- Job: carries a gearmotor's torque from its shaft key into a small nylon belt pulley, in a robot's arm.
- Datum: the shaft's axis, at the pulley's lower face.
- Shaft: 8 mm across. Its key is 3 mm wide, stands 5.2 mm from the axis, and begins at the datum.
- Pulley: above the datum it has a plain hub 8 mm long, 22 mm across on the smaller of two kinds. Its teeth begin beyond that. A pocket in the hub can be shaped to suit the bush.
- Load: 3.7 N m when the motor stalls, in both directions.
- Dry, indoors.
- 40 a year, from a shop with a saw, a drill and hand tools.

At stall the key pushes with 3.7 / 0.0046 = 804 N. Over 6 mm of length it has 1.2 mm of height to bear on, which makes about 112 MPa. Nylon would crush, so a brass core takes the key and spreads the load.

The core is hexagonal, 14 mm across flats. Its six flats pass the torque on at roughly 13 MPa on average, which nylon bears, and it can't slip round as a plain cylinder could. Hexagon bar comes in this form, so the shop only saws off 6 mm lengths, drills and reams the 8 mm bore in a jig, and broaches the keyway. Brass C360 cuts cleanly in all these steps.

The keyway is 3 mm wide and reaches 5.4 mm from the axis, which leaves about 1.6 mm of brass at its corners. The bush's own corners are 8.1 mm from the axis, so a 22 mm hub keeps nearly 3 mm of wall.

The model, in OpenSCAD:

```openscad
// Pulley bush. Its keyway lies on +x.

$fn = 96;

NEMA17_shaft = 8;
NEMA17_key = 3;
NEMA17_keyway = 5.4;
BUSH_FLATS = 14;
BUSH_H = 6;

linear_extrude(BUSH_H)
    difference() {
        circle(d = BUSH_FLATS / cos(30), $fn = 6);
        circle(d = NEMA17_shaft);
        translate([0, -NEMA17_key / 2])
            square([NEMA17_keyway, NEMA17_key]);
    }
```
